- Holds a plastic side skirt on a mobile robot's base; two hangers share each skirt.
- Datum: the robot's centre line and the floor.
- Above: a steel plate, underside at 232, with two M4 threads 52 apart, 195 out.
- Outside: the skirt's flat inner face, 287.2 out. Its upper edge is at 196. It has no screws on show.
- A laser scanner looks through the gap from 196 to 230. Nothing may stand in it further than 232 out.
- Also under the plate: a spring seat that reaches 184 out, and a light strip. The strip's flange, 2.5 thick, lies against the plate from 212 to 232 out; there the strip hangs down to 192, with a ledge that runs on to 254 out.
- Wheels leave 100 free along the robot.
- Load: a foot pushes the skirt inwards with 200 N, 130 above the floor, and one hanger may take it all.
- Mopped floors. Make 400 a year.

The way from plate to skirt must dodge the scanner's gap, so the hanger goes down first and outwards second. One 3 mm strip with three bends does this. It drops at 211 out, runs outwards at a height of 184, below the gap, and turns down into a pad against the skirt. The top bend, 6 mm in outside radius, passes the light strip's flange with only 0.5 mm to spare, so it must not be made tighter. The pad is 68 wide and ends at 130. It gives the bond a broad face and leaves the skirt's outside free of screws.

A push of 200 N acts 100 mm below the foot, which makes 20 N m. Across the two screw holes 59 mm of width is left, and the stress there is 20,100 / 88.5 = 227 MPa. Mild steel would have almost nothing in hand, so the strip is S355. Laser cutting and a press brake need no special tool, and zinc plating stands up to mopping.

The part in build123d (millimetres):

```python
"""Skirt hanger. Screwed to the chassis plate from below; it steps out below the scan plane to a pad that is bonded to the skirt."""

from build123d import *

CLEAR = {3: 3.4, 4: 4.5, 5: 5.5, 6: 6.6, 8: 9, 10: 11, 12: 13}  # clearance holes by thread


def row(count, pitch, x=0, y=0):
    """Evenly spaced points along X about x, y."""
    return [(x + (k - (count - 1) / 2) * pitch, y) for k in range(count)]


BASE_W = 580
SKIRT_WALL = 2.8
HANGER_W = 68
HANGER_T = 3
HANGER_SCREW_Y = 195
HANGER_SCREW_PITCH = 52
HANGER_IN, HANGER_WEB_Y, HANGER_RUN_Z, HANGER_END_Z = 186, 211, 184, 130
PLATE_Z = 232
HANGER_HOLES = row(2, HANGER_SCREW_PITCH, y=HANGER_SCREW_Y)
UP = (Align.CENTER, Align.CENTER, Align.MIN)
CUT = Mode.SUBTRACT
END_VIEW = Plane.YZ


def rod(d, low, high, points=((0, 0),), plane=Plane.XY, mode=Mode.ADD):
    """Round bars, or with CUT holes, between two heights over a plane, in the piece being built."""
    with Locations(*[plane.location * Pos(x, y, low) for x, y in points]):
        Cylinder(d / 2, high - low, align=UP, mode=mode)


def holes(d, low, high, points=((0, 0),), plane=Plane.XY):
    rod(d, low, high, points, plane, CUT)


def folded(points, thickness, radius=None):
    """The section of a bent sheet whose middle runs through the points; the inside radius is one thickness unless given."""
    line, radius = [Vector(p) for p in points], radius or thickness
    ways = [(b - a).normalized() for a, b in zip(line, line[1:])]
    normals = [Vector(-w.Y, w.X) for w in ways]
    mitres = [(a + b) * (thickness / 2 / (1 + a.dot(b))) for a, b in zip([normals[0], *normals], [*normals, normals[-1]])]
    with BuildSketch() as section:
        Polygon(*[p + m for p, m in zip(line, mitres)], *[p - m for p, m in zip(line[::-1], mitres[::-1])], align=None)
        for p, m, a, b in zip(line[1:], mitres[1:], ways, ways[1:]):
            inward = m if a.cross(b).Z > 0 else -m
            fillet(section.vertices().sort_by_distance(p + inward)[0], radius)
            fillet(section.vertices().sort_by_distance(p - inward)[0], radius + thickness)
    return section.sketch


top, pad = PLATE_Z - HANGER_T / 2, BASE_W / 2 - SKIRT_WALL - HANGER_T / 2
steps = [(HANGER_IN, top), (HANGER_WEB_Y, top), (HANGER_WEB_Y, HANGER_RUN_Z), (pad, HANGER_RUN_Z), (pad, HANGER_END_Z)]
with BuildPart() as hanger:
    extrude(END_VIEW * folded(steps, HANGER_T), HANGER_W / 2, both=True)
    holes(CLEAR[4], PLATE_Z - HANGER_T, PLATE_Z, HANGER_HOLES)

result = hanger.part
```
